Inside each wheel of a chair caster, a hard, clear-looking part joins the bearing hub to a soft, clear tread, 50 mm across and 19 wide, that is moulded round it and must never creep or peel off. Positions are from the wheel's middle plane. The hub is a tube 12.1 mm across on the inner side, growing to 12.24 mm at 8.2 mm outward, where its 21.5 mm cap begins. It has two opposite half-round grooves of 1 mm diameter for driving, and should go in from either side. On the inner side, a fixed guard ring, 12.6 to 15.2 mm across, stands at 8.45 mm and must take inward thrust. The wheel may bear 350 N at the floor or a 175 N knock sideways. 2,000,000 are needed a year.

Clear and stiff points to polycarbonate, injection moulded in two like, polished halves. Making both sides alike lets the hub enter from either one.

The nave's bore is 12.0 mm in the middle, so the hub is 0.1 mm tight there, and two half-round ribs key it if moulding scatter loosens the press. The nave ends 8.2 mm each side of the middle: one end meets the hub's cap, the other runs 0.25 mm off the guard ring.

Eight spokes, 14 mm wide and 2 mm thick at the middle, join nave and rim. Draft thins them to about 1.9 mm on average, so one spoke alone under 350 N sees 13 MPa. Most walls are about 2 to 3 mm thick, for even cooling.

The tread grips a flange 38.5 mm across and 2 mm thick, which holds it sideways. It also flows through 16 holes of 1.4 mm, which stop it creeping round.

The part in CadQuery (millimetres):

```python
"""Wheel core."""

from math import cos, radians, sin, tan
import cadquery as cq

DRAFT = 1
CORE_DRAFT = 0.5            # on ribs and deep cores
BLEND = 0.4                 # at the roots of flanges
WHEEL_W = 19
RIM_D, RIM_BORE, RIM_CHAMFER = 32.5, 27, 1.5
KEY_D, KEY_T = 38.5, 2                                      # flange that keys the tread
KEY_HOLES, KEY_HOLE_D, KEY_PCD = 16, 1.4, 35.2
SPOKES, SPOKE_T, SPOKE_W, SPOKE_BLEND = 8, 2, 14, 0.7
NAVE_D, NAVE_BORE = 17, 12                                  # the bore is drafted from its middle
CAP_Z = 8.2
HUB_D = NAVE_BORE + 0.1
SPLINE_D = 1                                                # two half-round ribs in the nave key it to the hub


def slope(length, angle=DRAFT):
    return length * tan(radians(angle))


def polar(radius, angle):
    return radius * cos(radians(angle)), radius * sin(radians(angle))


def make_window():
    """The opening between two spokes, drafted from both sides."""
    outlines = []
    for z in (-WHEEL_W / 2, 0, WHEEL_W / 2):
        wider = slope(abs(z))
        half = 180 / SPOKES
        x, y = polar((SPOKE_T / 2 - wider) / sin(radians(half)), half)
        dx, dy = polar(RIM_D, 2 * half)
        outline = (
            cq.Sketch()
            .polygon([(x, y), (x + RIM_D, y), (x + dx, y + dy), (x, y)])
            .circle(RIM_BORE / 2 + wider, mode="i")
            .circle(NAVE_D / 2 - wider, mode="s")
            .vertices()
            .fillet(SPOKE_BLEND + wider)
            .reset()
        )
        outlines.append(outline.moved(cq.Location((0, 0, z))))
    return cq.Workplane("XY").placeSketch(*outlines).loft(ruled=True)


side, rim, bore, nave, web = WHEEL_W / 2, RIM_D / 2, RIM_BORE / 2, NAVE_D / 2, SPOKE_W / 2
window = make_window()

# Nave, web, rim and key flange, alike on both sides; the nave lies between the hub's cap and the body's guard ring
root, mouth = (rim + slope(side), KEY_T / 2), (NAVE_BORE / 2 + slope(CAP_Z, CORE_DRAFT), CAP_Z)
section = (
    cq.Sketch()
    .polygon([(NAVE_BORE / 2, 0), (KEY_D / 2, 0), (KEY_D / 2, KEY_T / 2), root, (rim, side), (bore + RIM_CHAMFER, side),
              (bore - BLEND, web), (nave + BLEND, web), (nave - 2 * BLEND, CAP_Z), mouth, (NAVE_BORE / 2, 0)])
    .vertices(cq.selectors.NearestToPointSelector((*root, 0)))
    .fillet(BLEND)
    .reset()
    .vertices(cq.selectors.NearestToPointSelector((*mouth, 0)))
    .chamfer(BLEND)
    .reset()
)
core = (
    cq.Workplane("XZ")
    .placeSketch(section)
    .revolve(360, (0, 0, 0), (0, 1, 0))
    .mirror("XY", union=True)
)

splines = (
    cq.Workplane("XY")
    .pushPoints([(HUB_D / 2, 0), (-HUB_D / 2, 0)])
    .circle(SPLINE_D / 2)
    .extrude(CAP_Z - BLEND, both=True, taper=CORE_DRAFT)
)
key_holes = (
    cq.Workplane("XY")
    .polarArray(KEY_PCD / 2, 180 / KEY_HOLES, 360, KEY_HOLES)
    .circle(KEY_HOLE_D / 2)
    .extrude(KEY_T, both=True)
)
core = core.union(splines).cut(key_holes)
for i in range(SPOKES):
    core = core.cut(window.rotate((0, 0, 0), (0, 0, 1), i * 360 / SPOKES))

result = core
```
